- The point under a drone's belly from which a load hangs until the pilot releases it.
- Datum: on the underside of the frame's lower plate, over the load; x sideways, y to the tail, depths downward.
- Plate: M4 threads, reached from below, at x = ±16.5, y = ±7.
- Load: a steel ring of 5 mm wire, 30 mm inside. 15 kg at 1.7 g: 250 N, on a strap that swings.
- Release pin: steel, 6 mm, along y, 25 mm deep. Closed, its tip is at y = 9; an actuator draws it 14 mm forward. It must slide freely under load.
- A cover's floor lies 34 mm deep, with two M3 screws at x = -7.5, y = 8 and x = 7.5, y = -8. Inside, it is 72 mm wide.
- The actuator begins at y = -36.
- Rain and mud. 100 a year.

A pin that is held on both sides of the ring bends least, so this is a clevis. Its slot is 8 mm wide for the 5 mm wire. It ends 8 mm above the pin, which leaves 3 mm to push the ring up and over. Drawn back 14 mm, the pin's tip stands 1 mm clear of the slot.

Each cheek is 8 mm thick and reamed to 8 mm for a bought PTFE-lined bush, so the pin slides without grease. Beside the bore 14 x 8 mm are left: 125 N on 112 mm² is 1.1 MPa. The 4 mm flange sees more: 62 N x 5.5 mm at each screw, about 11 MPa. Both leave 6061-T6 a wide margin for a swinging load.

It is milled from bar. The block runs down to the cover's floor, where two M3 threads hold the cover.

The part in build123d (millimetres):

```python
"""Hardpoint. A clevis; the load's ring hangs on the pin across its slot. The pin runs in a lined bush in each cheek.
Clevis and actuator are screwed from below into nuts that stay in the plate, and the actuator unplugs there: the frame stays shut.
Here z runs up from the ground under the skids; the plate's underside, the brief's datum, lies at z = 316."""

from build123d import *

ARM_Z = 340
PITCH = {2.5: 0.45, 3: 0.5, 4: 0.7, 5: 0.8, 6: 1}  # ISO metric coarse
CLEAR = {2.5: 2.9, 3: 3.4, 4: 4.5, 5: 5.5}
FRAME_H = 48
BELLY_Z = ARM_Z - FRAME_H / 2
CARGO_Z = 291
CARGO_BOTTOM = 282
CARGO_BUSH_D = 8
HARDPOINT, HARDPOINT_FLANGE, HARDPOINT_SLOT = (22, 24), (43, 4), 8
HARDPOINT_SCREWS, COVER_SCREWS = [(x, y) for x in (-16.5, 16.5) for y in (-7, 7)], [(-7.5, 8), (7.5, -8)]
Y = Vector(0, 1, 0)
Z = Vector(0, 0, 1)
CUT = Mode.SUBTRACT


def span(half):
    return -half, half


def block(x, y, z, mode=Mode.ADD):
    """A box between pairs of coordinates."""
    low, size = [min(p) for p in (x, y, z)], [abs(p[1] - p[0]) for p in (x, y, z)]
    add(Solid.make_box(*size, Plane(tuple(low))), mode=mode)


def bosses(points, along, d, length, mode=Mode.ADD):
    add([Solid.make_cylinder(d / 2, length, Plane(p, z_dir=along)) for p in points], mode=mode)


def holes(points, along, d, depth):
    bosses(points, along, d, depth, CUT)


def drilled(table):
    """Holes from a table. A tapped one has its major diameter over the thread, and its core below."""
    for h in table:
        holes([h["at"]], h["along"], h["d"], h["depth"])
        if "tap" in h:
            holes([h["at"]], h["along"], h["tap"], h["tap_depth"])


def tapped(at, along, d, depth, through=False):
    return dict(at=tuple(at), along=tuple(along), d=round(d - PITCH[d], 2), depth=depth + (0 if through else 3 * PITCH[d]), tap=d, tap_depth=depth)


def plain(at, along, d, depth):
    return dict(at=tuple(at), along=tuple(along), d=d, depth=depth)


def reamed(at, along, d, depth):
    return dict(plain(at, along, d, depth), ream=True)


HARDPOINT_HOLES = [*(plain((x, y, BELLY_Z), -Z, CLEAR[4], HARDPOINT_FLANGE[1]) for x, y in HARDPOINT_SCREWS),
                   *(tapped((x, y, CARGO_BOTTOM), Z, 3, 7) for x, y in COVER_SCREWS)]
CARGO_PIN_BORE, CARGO_SLOT_TOP = reamed((0, -HARDPOINT[1] / 2, CARGO_Z), Y, CARGO_BUSH_D, HARDPOINT[1]), CARGO_Z + 11

with BuildPart() as clevis:
    block(span(HARDPOINT_FLANGE[0] / 2), span(HARDPOINT[1] / 2), (BELLY_Z - HARDPOINT_FLANGE[1], BELLY_Z))
    block(span(HARDPOINT[0] / 2), span(HARDPOINT[1] / 2), (CARGO_BOTTOM, BELLY_Z))
    block(span(HARDPOINT[0]), span(HARDPOINT_SLOT / 2), (CARGO_BOTTOM, CARGO_SLOT_TOP), CUT)
    drilled([CARGO_PIN_BORE, *HARDPOINT_HOLES])

result = clevis.part
```
